- Lid over the hand hole in a robot's forearm, through which a fitter reaches the wrist's cables.
- Hole: 130 × 50 mm with 24 mm corners, in the middle of a flat cast pad of about 195 × 81 mm with rounded edges.
- The pad has room for threads beyond the hole's ends, on its long centre line.
- The cable way behind is open to drain, so the lid needn't seal. It must keep out hands, tools and splashes.
- The forearm rolls all the way round and brushes against hoses: nothing may snag.
- Expect knocks from careless users, and a hose-down after each hire. 400 a year.

The lid has only to be stiff, flat and cheap. A 3 mm plate of S235, laser-cut and powder coated, does that with no bend and no tool.

It measures 190 × 76, just about the flat of the pad. That laps the hole by 13 along the sides and 30 at the ends. The ends need more because the screws sit there.

Two M6 are enough on a lid that holds no pressure. They stand 164 apart on the centre line, 17 beyond the hole's ends, in holes of 6.6. A fitter has two screws to undo, and the lid fits either way round.

Corners of 32 follow the pad and leave no point for a hose to catch.

The screws and the rim mustn't catch one either. Socket cap heads of M6 would stand 6 proud of the lid with upright sides, so the screws are M6 × 12 with button heads: they are domed, 3.3 high, and go into the same holes and threads. The upper rim lies 3 above the pad, and left square it could catch a hose. It is rounded to 1 before coating, which also keeps the powder from running thin there. The lid goes on with its rounded side out.

CAD program (build123d, mm):

```python
"""Tube hatch."""

import math
from typing import NamedTuple
from build123d import *

STOCK = 3
PITCH = {3: 0.5, 4: 0.7, 5: 0.8, 6: 1, 8: 1.25, 10: 1.5, 12: 1.75, 16: 2, 20: 2.5, 24: 3}
CLEARANCE = {3: 3.4, 4: 4.5, 5: 5.5, 6: 6.6, 8: 9, 10: 11, 12: 13.5, 16: 17.5, 24: 25}
COUNTERBORE = {4: 8, 6: 11, 8: 15, 10: 18, 12: 20, 16: 26}
DRILL_POINT = 140
TUBE_PAD_Y = 86
HATCH_X = -420
HATCH_SIZE = (190, 76)
HATCH_T = 3
HATCH_RIM = 1  # round on the upper rim, so that no hose catches and the powder holds


def spot(axis, level, at=(0, 0)):
    return Vector({"x": (level, at[0], at[1]), "y": (at[0], level, at[1]), "z": (at[0], at[1], level)}[axis[-1]])


def on(way, level, spots=((0, 0),)):
    """A plane at each spot of a face that looks along way ("+x", "-y", ...)."""
    normal = spot(way, -1 if way[0] == "-" else 1)
    return [Plane(spot(way, level, at), x_dir=(0, 1, 0) if way[-1] == "x" else (1, 0, 0), z_dir=normal) for at in spots]


def across(axis, level):
    return {"x": Plane.YZ.offset(level), "y": Plane.XZ.offset(-level), "z": Plane.XY.offset(level)}[axis]


def corners(w, h, at=(0, 0)):
    return [(at[0] + i * w / 2, at[1] + j * h / 2) for i, j in ((-1, -1), (1, -1), (1, 1), (-1, 1))]


def linked(arcs):
    """The face within arcs (start, middle, end), joined by straight lines. Without a middle it is a chamfer."""
    edges = []
    for (a, m, b), following in zip(arcs, arcs[1:] + arcs[:1]):
        if (a - b).length > 1e-3:
            edges.append(Edge.make_line(a, b) if m is None else Edge.make_three_point_arc(a, m, b))
        if (b - following[0]).length > 1e-3:
            edges.append(Edge.make_line(b, following[0]))
    return Face(Wire(edges))


def outline(points):
    """A polygon of corners (u, v) or (u, v, radius); a negative radius is a chamfer."""
    arcs = []
    for before, here, after in zip(points[-1:] + points[:-1], points, points[1:] + points[:1]):
        p, radius = Vector(*here[:2]), here[2] if len(here) > 2 else 0
        a, b = (Vector(*before[:2]) - p).normalized(), (Vector(*after[:2]) - p).normalized()
        half = math.radians(a.get_angle(b)) / 2
        arcs.append((p + a * radius / math.tan(half), p + (a + b).normalized() * radius * (1 / math.sin(half) - 1), p + b * radius / math.tan(half)) if radius > 0 else (p - a * radius, None, p - b * radius))
    return linked(arcs)


def oblong(w, h, radius=0, at=(0, 0)):
    return outline([(*p, radius) for p in corners(w, h, at)])


def disc(d, at=(0, 0)):
    return Face(Wire([Edge.make_circle(d / 2, Plane((*at, 0)))]))


def pad(axis, a, b, face, edges=(0, 0), draft=0):
    """A sketch extruded along an axis from a to b, with its rims at a and at b rounded, or chamfered by a negative size."""
    start, way = across(axis, a) * face, spot(axis, b - a)
    if draft:
        start = start if start.normal_at().dot(way) > 0 else -start
    solid = Solid.extrude_taper(start, way, draft) if draft else Solid.extrude(start, way)
    for level, radius in zip((a, b), edges):
        if radius:
            rim = [e for e in solid.edges() if all(abs((e @ t).dot(spot(axis, 1)) - level) < 1e-3 for t in (0, 0.5, 1))]
            solid = solid.fillet(radius, rim) if radius > 0 else solid.chamfer(-radius, None, rim)
    return solid


def turned(axis, profile, at=(0, 0)):
    """A profile of (radius, level) corners revolved about an axis."""
    return Solid.revolve(Plane.XZ * outline(profile), 360, Axis.Z).transform_shape(on("+" + axis, 0, [at])[0].reverse_transform)


def placed(shape, where):
    """A copy of a solid built at another place, for use within a piece."""
    return shape.transform_shape(Plane(where).reverse_transform if isinstance(where, Location) else where.reverse_transform)


class Holes(NamedTuple):
    """Holes from their mouths inward. kind: drill, flat (flat-bottomed), ream, bore or tap; a blind tapped hole is drilled three pitches deeper."""
    mouths: list
    d: float
    depth: float
    kind: str = "drill"
    through: bool = False
    pitch: float = 0
    name: str = "holes"

    @property
    def lead(self):
        return self.pitch or PITCH[self.d]

    @property
    def drill(self):
        if self.kind in ("tap", "ream"):
            return round((self.d - (self.lead if self.kind == "tap" else 0.15)) * 20) / 20
        return self.d - 0.5 * (self.kind == "bore")

    @property
    def drill_depth(self):
        return self.depth + (0 if self.through else 3 * self.lead if self.kind == "tap" else 2 * (self.kind == "ream"))

    def solids(self):
        r, core = self.d / 2, self.drill / 2
        point = 0 if self.through or self.kind in ("flat", "bore") else core / math.tan(math.radians(DRILL_POINT / 2))
        wall = [(r, -self.depth), (core, -self.depth), (core, -self.drill_depth)] if self.kind == "tap" and not self.through else [(r, -self.drill_depth)]
        hole = turned("z", [(0, STOCK), (r, STOCK), *wall, (0, -self.drill_depth - point)])
        return [placed(hole, mouth) for mouth in self.mouths]


class Screws(NamedTuple):
    """Socket cap screws. Their mouths lie where the thread begins, and look toward the heads, which bear `grip` above."""
    mouths: list
    d: int
    length: int
    grip: float

    def at(self, where):
        return self._replace(mouths=[Plane(where * mouth.location) for mouth in self.mouths])

    def tapped(self, name, through=0):
        return Holes(self.mouths, self.d, through or math.ceil(self.length - self.grip + 2 * PITCH[self.d]), "tap", bool(through), name=name)

    def tapped_from_behind(self, name, wall):
        return Holes([-mouth.offset(-wall) for mouth in self.mouths], self.d, wall + STOCK, "tap", True, name=name)

    def clear(self, name="screw holes", sunk=0):
        holes = [Holes([mouth.offset(self.grip) for mouth in self.mouths], CLEARANCE[self.d], self.grip + STOCK, through=True, name=name)]
        return [Holes([mouth.offset(self.grip + sunk) for mouth in self.mouths], COUNTERBORE[self.d], sunk, "flat", name="counterbores")] * bool(sunk) + holes

    def places(self, link):
        return [link * mouth.offset(self.grip).location for mouth in self.mouths]

    def threads(self):
        depth = self.tapped("").depth
        return [dict(male=False, d=self.d, pitch=PITCH[self.d], to=tuple(m.offset(-depth).origin), **{"from": tuple(m.origin)}) for m in self.mouths]


def machine(features):
    """Takes the features off the piece that is being built."""
    add([solid for feature in features for solid in feature.solids()], mode=Mode.SUBTRACT)


class Sheet(NamedTuple):
    """A flat of corners, with holes (u, v, d), windows (u, v, wide, high) and bends, the outermost first."""
    t: float
    corners: list
    holes: list = []
    windows: list = []
    bends: list = []

    def k(self, bend):
        return 0.38 if bend.radius <= self.t else 0.43 if bend.radius <= 3 * self.t else 0.5

    def allowance(self, bend):
        return math.radians(abs(bend.angle)) * (bend.radius + self.k(bend) * self.t)

    def line(self, bend):
        """At the start of the bend's zone: x along the line, y toward the flange."""
        return Plane((*bend.start, 0), x_dir=Vector(bend.end) - Vector(bend.start), z_dir=(0, 0, 1)).location * Pos(0, -self.allowance(bend) / 2)

    def centre(self, bend):
        return (0, 0, self.t + bend.radius if bend.angle > 0 else -bend.radius)

    def fold(self, *bends):
        """What carries a place on the flat to where these bends put it."""
        where = Location()
        for bend in bends:
            hinge = self.line(bend) * Pos(self.centre(bend))
            where = hinge * Rot(bend.angle, 0, 0) * Pos(0, -self.allowance(bend)) * hinge.inverse() * where
        return where

    def flat(self):
        return outline(self.corners).cut(*[disc(d, (u, v)) for u, v, d in self.holes], *[oblong(w, h, 2, (u, v)) for u, v, w, h in self.windows]).face() if self.holes or self.windows else outline(self.corners)

    def solid(self):
        solid = pad("z", 0, self.t, self.flat())
        for bend in self.bends:
            length, line = math.dist(bend.start, bend.end), self.line(bend)
            beyond = lambda y: placed(Solid.make_box(4000, 2000, 2000, Plane((-2000, y, -1000))), line)
            zone = Solid.revolve(across("y", 0) * oblong(length, self.t, 0, (length / 2, self.t / 2)), abs(bend.angle), Axis(self.centre(bend), (bend.angle, 0, 0)))
            flange = placed(solid.intersect(beyond(self.allowance(bend))).solid(), self.fold(bend))
            solid = solid.cut(beyond(0)).solid().fuse(placed(zone, line), flange).solid()
        return solid


def holes_for(screws, where=Location(), d=None):
    """The screws' holes in the flat of a sheet that lies at that place."""
    return [(round(m.origin.X, 3), round(m.origin.Y, 3), d or CLEARANCE[screws.d]) for m in screws.at(where.inverse()).mouths]


def rounded(w, h, radius, at=(0, 0)):
    return [(*p, radius) for p in corners(w, h, at)]


def along(way, level, at=(0, 0), turn=0):
    """The place of a piece whose z looks along way."""
    return on(way, level, [at])[0].location * Rot(0, 0, turn)


HATCH_SCREWS = Screws(on("+y", TUBE_PAD_Y, [(HATCH_X - 82, 0), (HATCH_X + 82, 0)]), 6, 12, HATCH_T)  # fitted with button heads, which are domed and 3.3 high
HATCH_AT = along("+y", TUBE_PAD_Y, (HATCH_X, 0))
TUBE_HATCH = Sheet(HATCH_T, rounded(*HATCH_SIZE, 32), holes_for(HATCH_SCREWS, HATCH_AT))
sheet = TUBE_HATCH
cuts = ()

with BuildPart() as piece:
    add(sheet.solid())
    fillet(piece.faces().sort_by(Axis.Z)[-1].outer_wire().edges(), HATCH_RIM)
    if cuts:
        machine(cuts)

result = piece.part
```
